- Carries a robot arm on a workshop bench and is moved with it from job to job. 500 a year.
- Datum: centre of the top face.
- Arm's foot, on top: within 180 x 180 mm, held by four M8x20 screws at (±77, ±77). Their heads clamp 6 mm of foot, so 14 mm of each screw enters the plate.
- Two Ø5 x 12 dowels locate the foot, half their length in the plate, at radius 92 mm, 135° and 315°.
- Bench, below: M6 threads on a 25 mm grid. Cap screws, heads Ø10 x 6, must go in with the arm in place and not stand proud.
- Free spot on the bench: 250 x 250 mm.
- Load: 46 kg with payload, and a tipping moment of 350 N m from any side.
- Oil mist, chips, bare hands.

The M8 screws set the thickness. They reach 14 mm down, so a 12 mm plate would let them press on the bench; 16 mm leaves 2 mm. Tipping pulls each of two screws with 350 / (2 × 0.154) = 1,140 N, which 14 mm of thread in 6061-T6 carries easily.

The bench screws must lie outside the 180 mm foot. Rows at ±100 mm do, and their counterbores clear it by 4.5 mm. That gives a 220 mm square. Twenty holes, all at multiples of 25 mm, let the user pick whichever meet sound threads. At least four screws must go in, one in or next to each corner: tipping then pulls each of two with 350 / (2 × 0.15) = 1,170 N. Screws in one row alone would have a lever of 10 mm to the plate's edge, and 35,000 N to share. Counterbores 6.5 mm deep sink the heads by 0.5 mm and leave 9.5 mm under them.

The plate is milled in two set-ups. Dowel holes are reamed to 4.98 mm for a press fit. Edges and counterbore mouths are broken 0.4 mm for the hands that carry it, and it is painted black. A plain Ø4 hole sits at (-100, 50).

The model, in CadQuery:

```python
"""Stand plate. The origin is the centre of its underside; the top face, the brief's datum, is at z = 16."""

import math
import cadquery as cq

PRESS = 0.02  # interference of a dowel
REAM_STOCK, REAM_ROOM = 0.2, 0.6
EDGE_BREAK = 0.4  # of cut edges that a hand meets
STAND, STAND_T, STAND_CORNER = 220, 16, 3
STAND_ROW, STAND_STEPS = 100, (-75, -25, 25, 75)
STAND_HOLE, STAND_SINK = 6.6, (11, 6.5)
STAND_PIN = (-100, 50, 4)  # x, y, diameter
LUG = 77
BASE_DOWEL, BASE_DOWEL_L, BASE_DOWEL_R, BASE_DOWEL_ANGLES = 5, 12, 92, (135, 315)


def around(radius, angles):
    return [(radius * math.cos(math.radians(a)), radius * math.sin(math.radians(a))) for a in angles]


def ream_blind(body, places, diameter, depth):
    """A reamed hole, with its pilot drilled a little deeper."""
    body = body.pushPoints(places).hole(diameter, depth)
    return body.pushPoints(places).hole(diameter - REAM_STOCK, depth + REAM_ROOM)


def stand_holes():
    rows = [(a, s * STAND_ROW) for a in STAND_STEPS for s in (-1, 1)]
    return rows + [(y, x) for x, y in rows] + [(x * STAND_ROW, y * STAND_ROW) for x in (-1, 1) for y in (-1, 1)]


stand = (
    cq.Workplane("XY")
    .box(STAND, STAND, STAND_T, centered=(True, True, False))
    .edges("|Z")
    .chamfer(STAND_CORNER)
    .faces("<Z or >Z")
    .edges()
    .chamfer(EDGE_BREAK)
)
stand = (
    stand.faces(">Z")
    .workplane(origin=(0, 0, STAND_T))
    .pushPoints(stand_holes())
    .cboreHole(STAND_HOLE, *STAND_SINK)
    .faces(">Z")
    .edges("%CIRCLE")
    .chamfer(EDGE_BREAK)
)
stand = stand.faces(">Z").workplane(origin=(0, 0, STAND_T)).rarray(2 * LUG, 2 * LUG, 2, 2).hole(8)
stand = ream_blind(stand, around(BASE_DOWEL_R, BASE_DOWEL_ANGLES), BASE_DOWEL - PRESS, BASE_DOWEL_L / 2)
stand = stand.pushPoints([STAND_PIN[:2]]).hole(STAND_PIN[2])

result = stand
```
